- Lower bracket of a robot's left shoulder; holds the joint's lower bearing and its belt drive.
- Datum: shoulder axis, x outward, y rearward, z = 0 the top face.
- Bearing 15 x 28 x 7, flush with the top: 1,550 N radial at worst.
- Beam above: M4 bolts at (-148, 47), (-148, 88), (-103, 89), (-47, 54); 6 mm dowels at (-48, 66), (-153, 77), spacing ±0.04. Keep beyond x -159, and behind y 39 where x is under -113.
- Servo on top, output (-79.5, 59.9), tail toward -x; neck 28 mm wide, from +14 to -38 along x, 4 mm deep; M2.5 screws reach 4 mm in, at +10.5 and -43.5 along x, ±15.5 across.
- Belt from z -10.5 to -20.5; its pulley's bridge stands at (-56.7, 42.7), (-115.4, 87) on z -8.5.
- Belt tensioner midway; a cover closes the underside.
- 2 a year.

Bearing, dowels and servo must agree to hundredths of a millimetre, so I mill them from above in one set-up, in 15 mm 6061-T6 plate. The belt room is cut from below.

The bearing seat is a light press, with 2.5 mm of wall round it; 1,550 / (28 x 7) = 8 MPa on the seat is mild. The dowel nearer the bearing has a reamed hole. The other has a slot, 6.02 x 6.52 mm, that points at the first. It stops rotation and absorbs the ±0.04 in spacing, which would jam a second round hole.

The ceiling over the belt is 4 mm, the depth that the servo screws reach. It thins to 2.5 mm within about 65 mm of the axis, where no servo screw or bolt sits. Outer walls are 2 mm. Bosses come down to z -8.5 for the bridge and tensioner, and four threaded ones to the underside for the cover.

The model, in build123d:

```python
"""Left yoke fork. The origin is the robot's, so the shoulder axis stands at (215, -197); z = 0 is the top face."""

import math
from collections import namedtuple
from functools import cache
from build123d import *

CLEAR = {2: 2.4, 2.5: 2.9, 3: 3.4, 4: 4.5, 5: 5.5}  # ISO 273 clearance holes
PITCH = {2: 0.4, 2.5: 0.45, 3: 0.5, 4: 0.7, 5: 0.8}
SEAT_PRESS = 0.014
DOWEL = (6, 12)
LEAD_IN = 0.3
DOWEL_SLOT = (6.02, 6.52)  # width and length of the seat for each plate's second dowel
PLATE_T = 6
MAST_Y = -77
BLOCK_W = 34
CARRIAGE_FRONT = MAST_Y - BLOCK_W / 2 - PLATE_T
Servo = namedtuple("Servo", "head tail width depth horn pcd screw holes seat grams torque amps")
MEDIUM = Servo(14, 47, 40, 37, 28, 22, 2.5, (10.5, -43.5, 15.5), 36, 126, 6.0, 2.1)
SHOULDER = (215, -197)
YOKE_R = 56
WEB_FRONT = -164
WEB_STEP_X = 102
WEB_SKIRT = 6
YOKE_INNER_X = 52
YOKE_KNEE_X = 129
YOKE_PLATE_T = 15
YOKE_BELT_ANGLE = 143  # from the shoulder to its servo
YOKE_BOLTS = [(67, -150), (67, -109), (112, -108), (168, -143)]
YOKE_DOWELS = [(62, -120), (167, -131)]
YOKE_SCREWS = [(81, -107), (260, -178), (215, -246), (138, -183)]
PLATE_WALL = 2
CEILING = 4
THIN_CEILING = (120, 2.5)
BOSS_R = 5.5
BUS_TAP_X = -62.5
TAP_HATCH = (19, 25)
JOINT_BEARING, BEARING_BOSS_R, BEARING_LIP, BEARING_BOSS_T = (15, 28, 7, 19.2), 16.5, 24, 8.5  # 6902
BELT_PITCH = 5
BELT_TEETH = 26
BELT_CENTRES = 99.5
BELT_TOOTH = (2.5, 1.2)
PULLEY_R = BELT_PITCH * BELT_TEETH / math.tau - 0.61
TENSION_D = 26
TENSION_LIFT = 7
ECCENTRIC_THROW = 2
TENSION_Y = PULLEY_R + TENSION_LIFT - BELT_TOOTH[1] - TENSION_D / 2
BRIDGE_FEET = (28.5, -45)
DOWN = (Align.CENTER, Align.CENTER, Align.MAX)
CUT = Mode.SUBTRACT


def polar(r, angle):
    return r * math.cos(math.radians(angle)), r * math.sin(math.radians(angle))


def level(z, way=1):
    """The plane at height z, in which x and y stay as they are; holes go in against `way`."""
    return lambda x, y: Plane((x, y, z), x_dir=(1, 0, 0), z_dir=(0, 0, way))


def holes(face, spots, d, depth):
    with Locations(*[face(*spot).location for spot in spots]):
        Cylinder(d / 2, depth, align=DOWN, mode=CUT)


def tapped(face, spots, d, depth, pitches=3):
    """Blind threads, drilled some pitches deeper."""
    holes(face, spots, d, depth)
    holes(face, spots, d - PITCH[d], depth + pitches * PITCH[d])


def reamed(face, spots, d, depth):
    """Holes for dowels, with a lead-in."""
    holes(face, spots, d, depth)
    with Locations(*[face(*spot).location for spot in spots]):
        Cone(d / 2, d / 2 + LEAD_IN, LEAD_IN, align=DOWN, mode=CUT)


def slab(sketch, z0, z1, mode=Mode.ADD):
    extrude(Plane.XY.offset(z0) * sketch, amount=z1 - z0, dir=(0, 0, 1), mode=mode)


def polygon(points, radii=0):
    """A polygon whose corners are rounded, all alike or each by its own radius."""
    radii = radii if isinstance(radii, list) else [radii] * len(points)
    face = Face(Wire.make_polygon([(*p, 0) for p in points]))
    face = face if face.normal_at().Z > 0 else -face
    for point, r in zip(points, radii):
        if r:
            face = face.fillet_2d(r, [face.vertices().sort_by_distance((*point, 0))[0]])
    return face


def rect(x0, x1, y0, y1, r=0):
    return polygon([(x0, y0), (x1, y0), (x1, y1), (x0, y1)], r)


def window(size, r=0):
    return rect(-size[0] / 2, size[0] / 2, -size[1] / 2, size[1] / 2, r)


def circle(d, at=(0, 0)):
    return Face(Wire.make_circle(d / 2, Plane((*at, 0))))


def slot(a, b, width):
    with BuildSketch(mode=Mode.PRIVATE) as shape:
        SlotCenterPoint(((a[0] + b[0]) / 2, (a[1] + b[1]) / 2), b, width)
    return shape.face()


def inset(face, by):
    inner = Face(face.outer_wire().offset_2d(-by))
    return inner if inner.normal_at().Z > 0 else -inner


def less(face, *others):
    return max(face.cut(*others).faces(), key=lambda f: f.area)


def joined(face, *others):
    return face.fuse(*others).clean().faces()[0]


def swept(centres, r):
    """The pocket that a cutter of radius r leaves when its centre covers `centres`."""
    pocket, islands = inset(centres, -r), [inset(Face(wire), r) for wire in centres.inner_wires()]
    return less(pocket, *islands) if islands else pocket


def handed(hand):
    if hand < 0:
        mirror(about=Plane.XZ, mode=Mode.REPLACE)


def servo_holes(servo):
    front, back, side = servo.holes
    return [(x, s * side) for x in (front, back) for s in (-1, 1)]


def servo_cover(servo, play=0):
    r = servo.horn / 2 + play
    return joined(circle(2 * r), rect(servo.holes[1] + 5.5 - play, 0, -r, r, [5, 0, 0, 5]))


def bearing_seat(at, z, way):
    """A seat for the 6902 that opens toward `way`, with a lead-in and room for the inner ring."""
    r, width = (JOINT_BEARING[1] - SEAT_PRESS) / 2, JOINT_BEARING[2]
    section = [(0, 0), (r + 0.3, 0), (r, 0.3), (r, width), (BEARING_LIP / 2, width), (BEARING_LIP / 2, BEARING_BOSS_T), (0, BEARING_BOSS_T)]
    revolve(Pos(*at, z) * (Plane.XZ * polygon([(x, -way * depth) for x, depth in section])), Axis((*at, 0), (0, 0, 1)), mode=CUT)


Fork = namedtuple("Fork", "outline pivot servo bolts dowels screws bridge side")  # side: where the tension roller lies, 1 to the left of the belt


def belt_spot(servo, pivot, along, across):
    """A place measured from the servo's axis, along the belt and to its left."""
    way = (Vector(pivot) - servo.position).normalized()
    return tuple(servo.position + way * along + Vector(-way.Y, way.X) * across)[:2]


def tension_spot(fork, along=0):
    return belt_spot(fork.servo, fork.pivot, BELT_CENTRES / 2 + along, fork.side * TENSION_Y)


def bridge_feet(fork):
    return [tuple((fork.servo * Rot(0, 0, fork.bridge) * Pos(x, 0)).position)[:2] for x in BRIDGE_FEET]


def dowel_seats(fork, way, depth):
    """They open toward `way` on z = 0. The dowel nearer the bearing sets the plate's place; the other only stops it turning, in a slot that points at the first."""
    (width, length), (near, far) = DOWEL_SLOT, sorted(fork.dowels, key=lambda spot: math.dist(spot, fork.pivot))
    ends = [belt_spot(Pos(*far), near, s * (length - width) / 2, 0) for s in (-1, 1)]
    reamed(level(0, way), [near], DOWEL[0], depth)
    slab(slot(*ends, width), 0, -way * depth, CUT)
    chamfer(edges(Select.LAST).filter_by_position(Axis.Z, 0, 0), LEAD_IN)


def hollow(outline, spots, r=4.5, centres=None, hub=None):
    """The pocket inside a wall, with corners of radius r; it leaves a boss at each of `spots`, and a `hub` of that place and radius."""
    gaps = [outline.outer_wire().distance_to((*spot, 0)) for spot in spots]
    bosses = [(spot, max(min(gap - 2, BOSS_R), 4.5)) for spot, gap in zip(spots, gaps)] + [hub] * bool(hub)
    return swept(less(centres or inset(outline, PLATE_WALL + r), *[circle(2 * (radius + r), spot) for spot, radius in bosses]), r)


YOKE_SERVO = tuple(Vector(SHOULDER) + Vector(polar(BELT_CENTRES, YOKE_BELT_ANGLE)))[:2]


@cache
def yoke_outline():
    (x, y), back = SHOULDER, CARRIAGE_FRONT
    reach = math.hypot(x - YOKE_KNEE_X, y - back)
    leave = math.degrees(math.atan2(back - y, YOKE_KNEE_X - x) - math.acos(YOKE_R / reach))
    rim = lambda angle: tuple(a + b for a, b in zip(SHOULDER, polar(YOKE_R, angle)))
    with BuildSketch(mode=Mode.PRIVATE) as outline:
        with BuildLine():
            FilletPolyline((68, WEB_FRONT - 2), (YOKE_INNER_X, WEB_FRONT - 2), (YOKE_INNER_X, back), (YOKE_KNEE_X, back), rim(leave), radius=12)
            ThreePointArc(rim(leave), rim(-45), rim(-140))
            ThreePointArc(rim(-140), (126, -183), (68, WEB_FRONT - 2))
        make_face()
    face = outline.face()
    return face if face.normal_at().Z > 0 else -face


@cache
def yoke_fork_outline():
    """The bracket keeps 0.3 clear of the beam, which reaches down inboard of it and in front."""
    skirt = WEB_FRONT + WEB_SKIRT + 0.3
    return less(yoke_outline(), polygon([(0, -200), (WEB_STEP_X, -200), (WEB_STEP_X, skirt), (YOKE_INNER_X + 4, skirt), (YOKE_INNER_X + 4, 0), (0, 0)], [0, 0, 5.5, 6, 0, 0]))


def yoke_fork(outline):
    return Fork(outline, SHOULDER, Pos(*YOKE_SERVO), YOKE_BOLTS, YOKE_DOWELS, YOKE_SCREWS, YOKE_BELT_ANGLE - 180, 1)


fork = yoke_fork(yoke_fork_outline())
thick = YOKE_PLATE_T
hand = 1
hatch = False

tension, feet = tension_spot(fork, ECCENTRIC_THROW), bridge_feet(fork)
bosses, hub = [*fork.screws, *fork.dowels, *feet, tension], (fork.pivot, BEARING_BOSS_R)
thin = less(inset(fork.outline, PLATE_WALL + 4.5), less(circle(1000), circle(THIN_CEILING[0], fork.pivot)))
with BuildPart() as leg:
    slab(fork.outline, -thick, 0)
    slab(hollow(fork.outline, fork.screws), -thick, -BEARING_BOSS_T, CUT)
    slab(hollow(fork.outline, bosses, hub=hub), -BEARING_BOSS_T, -CEILING, CUT)
    slab(hollow(fork.outline, bosses, centres=thin, hub=hub), -CEILING, -THIN_CEILING[1], CUT)
    tapped(level(-BEARING_BOSS_T, -1), [tension], 3, 5.8, 1.6)
    bearing_seat(fork.pivot, 0, 1)
    slab(fork.servo * servo_cover(MEDIUM, 0.5), -CEILING, 0, CUT)
    if hatch:
        slab(fork.servo * Pos(BUS_TAP_X, 0) * window(TAP_HATCH, 5.5), -CEILING, 0, CUT)
    holes(level(0), [tuple((fork.servo * Pos(*spot)).position)[:2] for spot in servo_holes(MEDIUM)], 2.5, CEILING)
    holes(level(0), fork.bolts, CLEAR[4], CEILING)
    holes(level(0), feet, 4, BEARING_BOSS_T)
    dowel_seats(fork, 1, BEARING_BOSS_T)
    tapped(level(-thick, -1), fork.screws, 3, 8)
    handed(hand)

result = leg.part
```
